Four links hold the front axle of a palm-sized crawler. This is the upper one, the same on the left and right. It stops the axle from turning over under drive torque.

- It joins two steel balls of 2.6 mm, 24.7 mm apart. Both studs stand nearly square to the link.
- A stud's shoulder is 1.9 mm from its ball's centre, and the surface that carries it 2.2 mm.
- The axle rises and falls, and rolls 15° each way, which twists the link's ends about its length.
- Load: 10 N, pushing or pulling, when a wheel jams.
- It must go on and off without tools and scrape past stones.

40,000 a year are needed for new cars, and it is also sold as a spare.

The link needs a springy eye at each end and a stiff bar between, all in one moulding. Acetal does both and slides well on steel.

Each eye is 4 mm across with a 2.65 mm socket. Its 2.45 mm mouths stretch 6 % to pass the ball. At 1.4 mm thick it can twist freely: at 15° its rim reaches 1.2 mm from the ball's centre, well short of the shoulder at 1.9 mm.

The bar is 2.8 mm round, so it needs the same room however it twists, and it starts 3.2 mm from each ball. The weakest place is the neck just before it, about 1.2 × 1.4 mm, where 10 N makes 6 MPa. The bar itself would buckle only above 100 N. The mould parts through the bar, with the gate in the middle.

The part in OpenSCAD (millimetres):

```openscad
// Front upper link.

$fn = 96;

WHEELBASE = 102;
TYRE_R = 17;
RAKE = 2.7;
SOCKET_D = 2.65;
SOCKET_MOUTH = 2.45;
STUD_REACH = 2.2;
EYE_D = 4;
EYE_T = 1.4;
LINK_D = 2.8;
FRONT_UPPER_BALL = [4.9, 8.1, 7.6];
FRAME_Y = 11.5;
FRONT_UPPER = [21, 27.4];

ROD_START = 3.2;  // from the eye's centre
ROD_CHAMFER = 0.5;
eps = 0.1;

// The chassis is raked about the rear axle.
function chassis_ball(pivot, y) =
    let (x = pivot[0] + WHEELBASE / 2, z = pivot[1] - TYRE_R)
    [x * cos(RAKE) + z * sin(RAKE) - WHEELBASE / 2, y, z * cos(RAKE) - x * sin(RAKE) + TYRE_R];

function front_axle_ball(ball) = [WHEELBASE / 2 - ball[0], ball[1], TYRE_R + ball[2]];

SPAN = norm(front_axle_ball(FRONT_UPPER_BALL) - chassis_ball(FRONT_UPPER, FRAME_Y - STUD_REACH));

// An eye that snaps over a ball stud, with a flat neck along x.
module eye() {
    rotate([90, 0, 0])
        difference() {
            linear_extrude(EYE_T, center = true)
                hull() {
                    circle(EYE_D / 2);
                    translate([2.6, 0]) circle(0.85);
                }
            sphere(SOCKET_D / 2);
            cylinder(h = EYE_T + 2 * eps, r = SOCKET_MOUTH / 2, center = true);
        }
}

// A round bar along z with chamfered ends.
module rod(length) {
    r = LINK_D / 2;
    c = ROD_CHAMFER;
    rotate_extrude()
        polygon([[0, 0], [r - c, 0], [r, c], [r, length - c], [r - c, length], [0, length]]);
}

// A round bar between two eyes.
module link(length) {
    translate([ROD_START, 0, 0]) rotate([0, 90, 0]) rod(length - 2 * ROD_START);
    eye();
    translate([length, 0, 0]) mirror([1, 0, 0]) eye();
}

link(SPAN);
```
